A slope mower's front wheel drives bolt to tall side plates. Each plate needs a stiffener against bending when a wheel is pushed sideways.
- It stands between two horizontal steel tubes of 30 mm diameter, with their axes 290 mm apart. Measure along it from the lower axis.
- One flank lies against the side plate's inner face. There are 45 mm of room inward from that face.
- Two M8 bolts, at 42 and 252 mm, come through the side plate and across the stiffener. Each has a steel sleeve of 12 mm outside diameter around it.
- It takes 200 N m, bending it toward or away from the plate.
- Outdoors and often wet.
- Two per machine, 800 a year.

Bending is square to the side plate, so the section should be deepest in that direction. A 40 × 30 × 2 box in S235, with its 40 mm across the machine, stays within the 45 mm of room and is as deep fore and aft as the tubes it meets.

Both ends are notched to the 30 mm tubes, so the weld runs round a close fit. The blank is 282 mm long, which leaves each notch ending 4 mm from a tube's axis.

The bolts need 12 mm holes for their sleeves, and these cut the most stressed walls. There the modulus falls to about 1,880 mm³, and 200 N m gives 106 MPa, still well below yield. Sawing, notching and drilling are all it needs before it is welded in. Bare S235 would rust in the wet, so it is then painted together with the tubes.

CAD program (build123d, mm):

```python
"""Upright."""

from functools import cache
from build123d import *

TUBE_D = 30
PORTAL_H = 290
UPRIGHT_W = 40
UPRIGHT_SHORT = 4
UPRIGHT_BOLTS = (42, 252)
SLEEVE_D = 12
CROSS_WALL = 2


def at(point, z=(0, 0, 1), x=None):
    return Location(Plane(origin=point, z_dir=z, x_dir=x))


def across(x, point, way):
    """A place on a side face: its z points along x that way, its y along z."""
    return at((x, *point), (way, 0, 0), (0, way, 0))


def drill(places, d, deep=12):
    """Holes through sheet, square to each place."""
    with Locations(*places):
        Cylinder(d / 2, deep, mode=Mode.SUBTRACT)


@cache
def make_upright():
    """Box section along y, notched at both ends for the portal's tubes."""
    with BuildPart() as upright:
        with BuildSketch(Plane.XZ.offset(-UPRIGHT_SHORT)):
            RectangleRounded(UPRIGHT_W, TUBE_D, 2 * CROSS_WALL)
            RectangleRounded(UPRIGHT_W - 2 * CROSS_WALL, TUBE_D - 2 * CROSS_WALL, CROSS_WALL, mode=Mode.SUBTRACT)
        extrude(amount=2 * UPRIGHT_SHORT - PORTAL_H)
        drill([across(0, (y, 0), 1) for y in (0, PORTAL_H)], TUBE_D, 2 * UPRIGHT_W)
        drill([across(0, (y, 0), 1) for y in UPRIGHT_BOLTS], SLEEVE_D, 2 * UPRIGHT_W)
    return upright.part


result = make_upright()
```
